- Cools a 1,200 W motor: draws air through slots in an end cover and throws it outward, so that the cover turns it back along the motor's fins.
- Datum: a shoulder on the motor's shaft. Distances run toward the cover.
- Shaft: 12 mm, with a flat 5 mm from its axis. A retaining clip sits 14 mm from the datum.
- Behind: the motor's end shield, 3 mm below the datum at its hub and 4 mm or more elsewhere.
- Cover: inside radius about 64 mm, end wall 23 mm from the datum. Its slots lie between 20 and 52 mm radius.
- Speed: 2,850 rpm, as often backward as forward.
- Hot air from the motor, dust and damp.
- 1,000 a year.

The fan turns both ways, so its nine blades are straight and radial. They move the same air in either direction, at the price of some efficiency. They run from 21 to 53 mm radius, under the cover's slots, and reach a tip speed of 0.053 × 298 = 16 m/s.

A 2 mm disc of 54 mm radius closes the side toward the motor. Air therefore enters only from the cover, and leaves at the rim through about 10 mm of space. The blades end 16 mm from the datum, 7 mm short of the cover's end wall.

The 14 mm hub fills the length between shoulder and clip. Its D-shaped bore drives the fan by the shaft's flat, with no key or screw.

PA6-GF30 loses about half its stiffness in warm, damp air, but enough is left: a blade weighs about 1 g, and at full speed pulls outward with only 0.001 × 0.037 × 298² = 3.3 N. Injection moulding makes disc, blades and hub in one piece. All of them have draft, and the blades are 1.8 mm thick with 0.6 mm fillets at their roots.

The part in CadQuery (millimetres):

```python
"""Fan. Straight blades, for either way of turning. The datum, the shaft's shoulder, lies at z = 243, and z runs toward the cover."""

import math
import cadquery as cq

FAN_Y, FAN_HUB_L, FAN_R, FAN_BORE, FAN_FLAT, BLADES = 243, 14, 54, 12, 5, 9


def lean(height, degrees):
    return abs(height) * math.tan(math.radians(degrees))


def boss(radius, foot, top, degrees):
    """A drafted boss along z, with this radius at its top."""
    cone = cq.Solid.makeCone(radius + lean(top - foot, degrees), radius, top - foot, cq.Vector(0, 0, foot))
    return cq.Workplane(obj=cone)


FAN_CLIP_Y = FAN_Y + FAN_HUB_L

blades = (
    cq.Workplane("XY", origin=(0, 0, FAN_Y + 2))
    .polarArray(FAN_R - 17, 0, 360, BLADES)
    .rect(32, 1.8)
    .extrude(FAN_HUB_L, taper=0.7)
)

fan = boss(FAN_R, FAN_Y, FAN_Y + 2, 1).union(boss(8.5, FAN_Y, FAN_CLIP_Y, 1)).union(blades)

# the feet of the hub and the blades, without the disc's rim
fan = (
    fan.edges()
    .filter(lambda e: abs(e.Center().z - (FAN_Y + 2)) < 1e-3 and e.BoundingBox().xlen < 2 * FAN_R - 1)
    .fillet(0.6)
)

# the flatted bore widens toward the cover
r1, flat1 = FAN_BORE / 2, FAN_FLAT
r2, flat2 = r1 + lean(FAN_HUB_L, 0.6), flat1 + lean(FAN_HUB_L, 0.6)
half1 = math.sqrt(r1**2 - flat1**2)
half2 = math.sqrt(r2**2 - flat2**2)

bore = (
    cq.Workplane("XY", origin=(0, 0, FAN_Y))
    .moveTo(flat1, half1)
    .threePointArc((-r1, 0), (flat1, -half1))
    .close()
    .workplane(offset=FAN_HUB_L)
    .moveTo(flat2, half2)
    .threePointArc((-r2, 0), (flat2, -half2))
    .close()
    .loft(ruled=True)
)

result = fan.cut(bore)
```
